Please draw a cover for the joint where a pallet truck's steering handle tilts. Fingers and sleeves should not get at the arm from behind or from the sides above the joint.

Origin: the tilt pin's axis, in the middle of the arm; x forward, z up. The arm is a 15 mm plate, x -46 to -14 where it goes up. An M5 thread in its rear edge, at z 88, is yours to use. The handle's head begins at z 108. Fixed cheeks stand at y ±48 and cover everything within 50 mm of the axis. Between them lie the arm's hub, 32 mm thick and out to y ±47.5, its return spring, whose legs reach 46 mm from the axis, and a fixed stop pin, 16 mm thick, that crosses at z -38. A switch on the arm, 10 mm thick, at x 24, z 27, reaches out to y -46.5 and must face the cheek freely. Cables come in from the front, under the arm, with slack for the movement.

The cover tilts back with the arm by 85 degrees, over a fixed turret whose top is at z -85. Only hand knocks load it. 150 a year, black.

It is a tapering tube, open at top and bottom, with curved cut-outs. Its walls are 3 mm thick measured level, which leaves 2 mm square to the wall where the front slopes most, enough for hand knocks. At 150 a year a mould wouldn't pay for a shape like this, so it is sintered from PA12 powder and dyed black.

At the joint it is 92 mm wide, which leaves 2 mm to each cheek. It narrows to 52 mm at z 106, just under the head.

Below z 18 only the rear part remains, so the cables can swing in from the front. With the handle right back, the stop pin ends 2.7 mm short of that part. The sides are cut away within 47 mm of the pin, which leaves the switch facing bare metal and makes room for the hub and the spring. The rear wall ends at z 0 and stands no further back than x -58, so it stays 27 mm from the turret through the whole tilt. A wall down to z -46 at x -62 would be a finger trap: with the handle upright it would leave a gap of 39 mm, enough to reach the arm from behind, and tilting the handle back would close it to 8 mm.

From there down, a 2 mm sheet of black nitrile rubber as wide as the cover closes the back. Its top is narrowed to 72 mm, to lie between the corners inside the wall, and three countersunk M3 screws clamp it there to a threaded steel strip. A second strip clamps its foot to the turret from x -28, just behind the cheeks' feet, to x -40, before the arm goes in. The turret's designer is asked for three M3 threads for it, 8 mm deep, at x -34 and y -38, 0 and 38, clear of the turret's own screws. Both strips are 2 mm thick and 12 mm wide. Above the lower one 25 mm remains under the wall, which is room enough for a finger.

With the handle upright the sheet's ends are 89 mm apart, and its free length of 92 mm hangs almost straight. As the handle tilts back they come within 35 mm. Both ends point forward then, so it folds forward under the arm, to about x 20, short of the cables and out of the finger's gap.

One countersunk M5 screw holds it, through a boss that bridges the gap to the arm's rear edge. By itself, only its friction would keep the cover from turning about it: a knock on the side at the lower edge, 88 mm below it, would swing the cover onto a cheek, where it rubs. So two ribs inside the rear wall, 15.4 mm apart, run from z 64 to z 104 and forward to x -41, where they straddle the arm. They hold the play at the lower edge to 0.8 mm, within the 2 mm gap.

The part in FreeCAD (millimetres):

```python
"""Tiller shroud."""

import math
import FreeCAD as App
import Part
from FreeCAD import Vector

FRONT = Vector(1, 0, 0)
REAR = Vector(-1, 0, 0)
LEFT = Vector(0, 1, 0)
CLEAR = {3: 3.4, 4: 4.5, 5: 5.5, 6: 6.6, 8: 9, 10: 11, 12: 13.5}
HEAD_X = -30


def outline(x0, x1, y, z, r):
    """A closed rectangle at height z, from -y to y, with corners of radius r."""
    k = r * (1 - math.sqrt(0.5))
    arcs = [
        (Vector(x0, -y + r, z), Vector(x0 + k, -y + k, z), Vector(x0 + r, -y, z)),
        (Vector(x1 - r, -y, z), Vector(x1 - k, -y + k, z), Vector(x1, -y + r, z)),
        (Vector(x1, y - r, z), Vector(x1 - k, y - k, z), Vector(x1 - r, y, z)),
        (Vector(x0 + r, y, z), Vector(x0 + k, y - k, z), Vector(x0, y - r, z)),
    ]
    edges = []
    for i, arc in enumerate(arcs):
        edges.append(Part.Arc(*arc).toShape())
        edges.append(Part.LineSegment(arc[2], arcs[(i + 1) % 4][0]).toShape())
    return Part.Wire(edges)


def rod(start, way, d, length):
    return Part.makeCylinder(d / 2, length, start, way)


def countersunk(start, way, size, depth):
    """Seat and clearance hole for an ISO 10642 screw."""
    seat = Part.makeCone(1.12 * size, size / 2, 0.62 * size, start, way)
    return rod(start, way, CLEAR[size], depth).fuse(seat)


def block(x, y, z):
    """A box between limits."""
    return Part.makeBox(abs(x[1] - x[0]), abs(y[1] - y[0]), abs(z[1] - z[0]), Vector(min(x), min(y), min(z)))


SHROUD_SCREW_Z = 88
TONGUE = (HEAD_X - 16, HEAD_X + 16)


def shroud_body(inset):
    wires = []
    for z, x0, x1, y in ((0, -58, 57, 46), (10, -58, 58, 46), (52, -58, 44, 44), (80, -56, 14, 34), (106, -56, -4, 26)):  # the rear leaves a finger's room over the turret
        if inset:
            z += (z > 100) - (z < 1)
        wires.append(outline(x0 + inset, x1 - inset, y - inset, z, 10 - inset))
    return Part.makeLoft(wires, True, True)


part = shroud_body(0).cut(shroud_body(3))
part = part.cut(block((-48, 70), (-50, 50), (-50, 18)))
part = part.cut(rod(Vector(0, -50, 0), LEFT, 94, 100))
part = part.fuse(rod(Vector(TONGUE[0], 0, SHROUD_SCREW_Z), REAR, 14, 9))
for s in (1, -1):  # ribs that straddle the arm, so that the cover can't turn about its screw
    part = part.fuse(block((-55, -41), (s * 7.7, s * 10.7), (64, 104)))
part = part.cut(countersunk(Vector(-56, 0, SHROUD_SCREW_Z), FRONT, 5, 10))
for y in (-28, 0, 28):  # for the rubber sheet that closes the back
    part = part.cut(countersunk(Vector(-58, y, 7), FRONT, 3, 5))

result = part.removeSplitter()
Part.show(result)
```
